In a wheel motor each piston pushes on the cam through one roller. With ten pistons in a motor, 30,000 rollers are needed a year.

- The roller turns in a half bush of 30.08 mm bore and 43.6 mm length, lined with bronze and PTFE. It needs 0.08 mm of play on the diameter.
- Two flat walls of the cylinder block, 44.4 mm apart, guide its ends.
- The cam track is 49 mm wide. Its sharpest crests have a radius of 43 mm.
- The piston pushes with 31 kN in steady work and 44 kN at peak; on the steepest slope the cam's force rises to 52 kN.
- It makes about 9.5 turns for each turn of the wheel, which does 50 rpm under power.
- Mineral oil at up to 85 °C surrounds it.

Rolling contact decides the material. On a 43 mm crest, 44 kN over 42 mm of line makes about 1,840 MPa, which calls for through-hardened bearing steel. I turn the roller from 100Cr6 bar, harden it, then grind and polish it.

The diameter is 30 mm to suit the bush. The length is 44 mm, which leaves 0.2 mm at each end between the guiding walls and uses nearly all of the room to spread the load.

A straight cylinder would press hardest at its ends. So the middle 30 mm is straight, and over the last 6 mm before each bevel the surface falls away in a curve, by 0.02 mm on the radius. The bevels lead down to flat end faces 25 mm across, which keeps sharp corners away from the guiding walls and the soft bush lining.

The part in FreeCAD (millimetres):

```python
"""Roller."""

import FreeCAD as App
import Part
from FreeCAD import Vector

EDGE = 1
ROLLER_D, ROLLER_L, ROLLER_FACE_D = 30, 44, 25
CROWN, CROWN_L = 0.02, 6  # relief of the roller's ends


def turned(points):
    """A half section of (r, z), revolved about Z."""
    corners = [Vector(r, 0, z) for r, z in points]
    section = Part.Face(Part.makePolygon(corners + corners[:1]))
    return section.revolve(Vector(0, 0, 0), Vector(0, 0, 1), 360)


def roller_flank():
    """Straight in the middle, and falling away in a curve toward each end."""
    end = [(ROLLER_D / 2 - CROWN * (k / 3) ** 2, ROLLER_L / 2 - EDGE - CROWN_L * (1 - k / 3)) for k in range(4)]
    return [(r, -z) for r, z in end[::-1]] + end


face, end = ROLLER_FACE_D / 2, ROLLER_L / 2

result = turned([(0, -end), (face, -end), *roller_flank(), (face, end), (0, end)])
Part.show(result)
```
